- Two places in a toy racer use this one piece: the nose, and the canopy over the controller.
- Datum: a crosswise axis at its rear edge, at mid-width. A second axis lies 20 mm ahead and 10 mm lower.
- Side pieces stand 25.1 mm left and right. They join the canopy on the first axis, by pin ends 4.5 mm long, and the nose on the second, by four-lobed axle ends 8.2 mm deep.
- As the nose: a frame 5.1 mm behind the datum joins by two pins at ±10 mm. A wing 15.1 mm below joins by two pins under the front axis, at ±10 mm.
- As the canopy: a block 5.1 mm above joins by one central pin. A box lies below, its top 5.1 mm under the datum and its front 14.9 mm ahead.
- Pin collars, 7.4 mm across, sink 1 mm into each face.
- Load: 25 N of thumb for each pin that goes in; 5 N when the car is lifted by the nose.
- 60,000 a year.

One piece for both places saves a mould, so it carries the holes of both. Two crosswise tubes lie on the given axes, and a curved skin of 29.9 mm radius and 1.2 mm thickness joins them. A step under the skin clears the controller's front edge by 0.2 mm. The width is 49.8 mm.

It has ten blind holes: two in each end, two behind, one on top and three below. All are keyed, so they take pins and axles alike. End holes are 8.4 mm deep for the axle ends.

ABS is injection moulded here. Slides core the room between the tubes from both ends and meet at a 1.6 mm web in the middle, which stiffens the skin against a thumb. Another slide forms the rear holes, and the parting line steps from one tube to the other.

A 0.8 mm raised field and two fine grooves are for looks. How the two rear pins bear a lift by the nose has to be tested.

The model, in build123d:

```python
"""Curved panel."""

import functools
import math
from build123d import *

PITCH = 10
BEAM = 9.8  # outer diameter of a tube
HALF = BEAM / 2
DRAFT = 1
BORE_DRAFT = 0.6
HOLE = 6  # across its lobes near the mouth; it narrows inward
RECESS, RECESS_DEEP = 7.6, 1  # counterbore for a pin's collar or lips
KEY = 2.9  # between the ribs of a keyed hole
RING = 9.6  # wall round a hole
POCKET_R = 0.4
WEB = 1.6
LAND = 2.8
BLIND = 4.7  # depth of a half hole
CORED = 7.5  # the same where it cores a thick section
AXIAL = 8.4  # depth of a hole along a piece
PANEL_WIDE, PANEL_SKIN = 49.8, 1.2
PANEL_NOSE = (-2 * PITCH, -PITCH)  # the lower tube, from the upper one
PANEL_R = 29.9
CROWN, CROWN_R, CROWN_AT, CROWN_FLAT = 0.8, 20, 27, 26  # the raised field: height, radius, angle, width
PANEL_LINES = [(-17.5, -19.3), (-8.6, -5.4)]  # two fine grooves frame it: their x at the edges and in the middle
LINE_JOG, LINE_WIDE, LINE_DEEP = (12.5, 18.5), 0.5, 0.2
FOOT, FOOT_NOTCH = 31.4, 31
X, Y, Z = Vector(1, 0, 0), Vector(0, 1, 0), Vector(0, 0, 1)
SIDES = (-1, 1)
SIDEWAYS = Rot(90, 0, 0)  # turns a cylinder from z to y


def lean(high, angle=DRAFT):
    return high * math.tan(math.radians(angle))


def polar(radius, angle):
    return radius * math.cos(angle), radius * math.sin(angle)


def tapered(section, start, end, angle=DRAFT):
    """A prism that has the section's size at z = start and narrows toward z = end."""
    with BuildPart() as prism:
        extrude(Pos(0, 0, start) * section, end - start, dir=Z)
        walls = [face for face in prism.faces() if abs(face.normal_at().Z) < 0.01]
        draft(walls, Plane((0, 0, start), z_dir=Z * (end - start)), angle)
    return prism.part


def disc(d, at=(0, 0)):
    with BuildSketch() as section:
        with Locations(at):
            Circle(d / 2)
    return section.sketch


def oblong(xs, ys, radius=0):
    with BuildSketch() as section:
        with Locations((sum(xs) / 2, sum(ys) / 2)):
            Rectangle(abs(xs[1] - xs[0]), abs(ys[1] - ys[0]))
        if radius:
            fillet(section.vertices(), radius)
    return section.sketch


def centred(wide, long, radius=0):
    return oblong((-wide / 2, wide / 2), (-long / 2, long / 2), radius)


def fluted(d, lobe):
    """The section of pins, axles and keyed holes."""
    with BuildSketch() as section:
        Rectangle(2 * d, lobe)
        Rectangle(lobe, 2 * d)
        Circle(d / 2, mode=Mode.INTERSECT)
    return section.sketch


@functools.cache
def counterbore():
    """From the face z = 0 downward."""
    return tapered(disc(RECESS), -RECESS_DEEP, RECESS_DEEP, -DRAFT)


@functools.cache
def blind_hole(deep=BLIND, land=LAND):
    """A keyed hole from the face z = 0 downward."""
    with BuildPart() as hole:
        extrude(fluted(HOLE, KEY), -RECESS_DEEP - land)
        add(tapered(fluted(HOLE, KEY), -RECESS_DEEP - land, -deep, BORE_DRAFT))
        add(counterbore())
    return hole.part


PANEL_CENTRE = (0, HALF - PANEL_R)
PANEL_RIB = PANEL_NOSE[0] + HALF


def panel_profile():
    nose_x, nose_z = PANEL_NOSE
    slope = math.atan2(nose_z - PANEL_CENTRE[1], nose_x)
    brow = Vector(*PANEL_NOSE) + Vector(*polar(HALF, slope))
    with BuildSketch() as profile:
        with BuildLine():
            RadiusArc(brow, (0, HALF), PANEL_R)
            ThreePointArc((0, HALF), (HALF, 0), (0, -HALF))
            Polyline((0, -HALF), (PANEL_RIB + lean(HALF), -HALF), (PANEL_RIB, nose_z))
            ThreePointArc((PANEL_RIB, nose_z), (nose_x, nose_z - HALF), brow)
        make_face()
    return profile.sketch


nose_x, nose_z = PANEL_NOSE
with BuildSketch() as hollows:
    with Locations(PANEL_CENTRE):
        Circle(PANEL_R - PANEL_SKIN)
    add(oblong((nose_x - 2, 0), (nose_z, HALF)), mode=Mode.INTERSECT)
    add(oblong((PANEL_RIB - PANEL_SKIN, PITCH), (-2 * PITCH, PANEL_SKIN - HALF)), mode=Mode.SUBTRACT)
    add(oblong((PANEL_RIB - PANEL_SKIN, PANEL_RIB), (-2 * PITCH, HALF)), mode=Mode.SUBTRACT)
    with Locations((0, 0), PANEL_NOSE):
        Circle(RING / 2, mode=Mode.SUBTRACT)
    fillet(hollows.vertices(), POCKET_R)
ends = [Plane(Y * s * PANEL_WIDE / 2, x_dir=X, z_dir=-Y) for s in SIDES]
crown_axis = Vector(*PANEL_CENTRE) + Vector(*polar(PANEL_R + CROWN - CROWN_R, math.radians(90 + CROWN_AT)))
with BuildPart() as crown:
    with BuildSketch(Plane((crown_axis.X, 0, crown_axis.Y), x_dir=-X, z_dir=Z)):
        edge = CROWN_R - CROWN + 0.1
        Polygon((0, -PANEL_WIDE / 2), (0, PANEL_WIDE / 2), (-edge, PANEL_WIDE / 2), (-CROWN_R, CROWN_FLAT / 2), (-CROWN_R, -CROWN_FLAT / 2), (-edge, -PANEL_WIDE / 2), align=None)
    revolve(axis=Axis((crown_axis.X, 0, crown_axis.Y), Y))
    with Locations(Pos(0, 0, PANEL_CENTRE[1]) * SIDEWAYS):
        Cylinder(PANEL_R - PANEL_SKIN / 4, 2 * PANEL_WIDE, mode=Mode.SUBTRACT)
with BuildPart() as grooves:
    with BuildSketch(Plane.XY.offset(-HALF)):
        for edge, middle in PANEL_LINES:
            half = [(middle, LINE_JOG[0]), (edge, LINE_JOG[1]), (edge, PANEL_WIDE / 2 + 1)]
            line = [(x, -y) for x, y in half[::-1]] + half
            Polygon([(x + LINE_WIDE / 2, y) for x, y in line] + [(x - LINE_WIDE / 2, y) for x, y in line[::-1]], align=None)
    extrude(amount=2 * PITCH)
    with Locations(Pos(0, 0, PANEL_CENTRE[1]) * SIDEWAYS):
        Cylinder(PANEL_R - LINE_DEEP, 2 * PANEL_WIDE, mode=Mode.SUBTRACT)
foot = centred(BEAM - 0.1, FOOT, HALF - 0.1)
with BuildSketch() as notches:
    add(oblong((-PITCH, 0), (-FOOT_NOTCH / 2, FOOT_NOTCH / 2)))
    add([foot, centred(2 * PITCH, FOOT - BEAM + 1)], mode=Mode.SUBTRACT)
    fillet(notches.vertices().group_by(Axis.X)[-1], POCKET_R + 0.1)
with BuildPart() as panel:
    extrude(Plane.XZ * panel_profile(), PANEL_WIDE / 2, both=True)
    add(crown.part)
    add(grooves.part, mode=Mode.SUBTRACT)
    with Locations((nose_x, 0, 0)):  # a foot that stands on the wing
        add([tapered(notch, nose_z - HALF, nose_z, BORE_DRAFT) for notch in notches.faces()], mode=Mode.SUBTRACT)
        add(tapered(foot, nose_z, nose_z - HALF))
    for s, end in zip(SIDES, ends):
        with Locations(end):
            add([tapered(hollow, 0, s * (PANEL_WIDE - WEB) / 2, BORE_DRAFT) for hollow in hollows.faces().sort_by(SortBy.AREA)[-2:]], mode=Mode.SUBTRACT)
        with Locations(*[Plane((x, s * PANEL_WIDE / 2, z), x_dir=X, z_dir=Y * s) for x, z in ((0, 0), PANEL_NOSE)]):
            add(blind_hole(AXIAL), mode=Mode.SUBTRACT)
    with Locations(Pos(0, 0, HALF), *[Plane((HALF, s * PITCH, 0), x_dir=Y, z_dir=X) for s in SIDES],
                   *[Plane((nose_x, y * PITCH, nose_z - HALF), x_dir=X, z_dir=-Z) for y in (-1, 0, 1)]):
        add(blind_hole(CORED, LAND / 2), mode=Mode.SUBTRACT)

result = panel.part
```
